A wheel of a small warehouse robot turns on a 12 mm shaft in two 6001 bearings (12 x 28 x 8 mm, inner ring 17 mm across its face). We need the ring that holds the two inner rings apart, and the same ring again between the outer bearing and the wheel's flange. Around that second place lies a fixed 2 mm cap with an 18 mm hole, flat against the bearing, which the turning flange must clear. An M5 screw in the shaft's end clamps the whole stack with up to 6 kN. The housing allows up to 5 mm between the bearings, and the outer rings' spacer will be made to match. It runs dry, indoors; 8,000 are needed a year.

One ring has to serve two places, so the tighter one sets each size. Length: the cap takes 2 mm, and 4 mm leaves another 2 between it and the turning flange. Between the bearings 4 mm also fits. Outside diameter: 16 mm stays on the inner ring's 17 mm face, so it can't touch the outer ring, and it runs 1 mm clear inside the cap's hole. The bore is 12.1 mm, which slides over the shaft without locating on it.

The clamped area is 0.785 x (16² - 12.1²) = 86 mm², so 6 kN gives 70 MPa, which is low for stainless steel 303. That steel turns well and needs no coating that would alter the length. The ring is turned and faced to length. Its end faces do the work, as they must hold the bearings square.

CAD program (CadQuery, mm):

```python
"""Inner spacer."""

import cadquery as cq

CLEAR = {3: 3.4, 4: 4.5, 5: 5.5, 6: 6.2, 8: 8.4}
BEARING_GAP = 4
PIN_D = 6
SHORT_SPACER_L = 3
SPACERS = {"inner": (16, 12.1, BEARING_GAP), "outer": (27.9, 24, BEARING_GAP), "short": (10, CLEAR[PIN_D], SHORT_SPACER_L)}


def ring(outside, bore, length):
    return cq.Workplane("XY").circle(outside / 2).circle(bore / 2).extrude(length)


result = ring(*SPACERS["inner"])
```
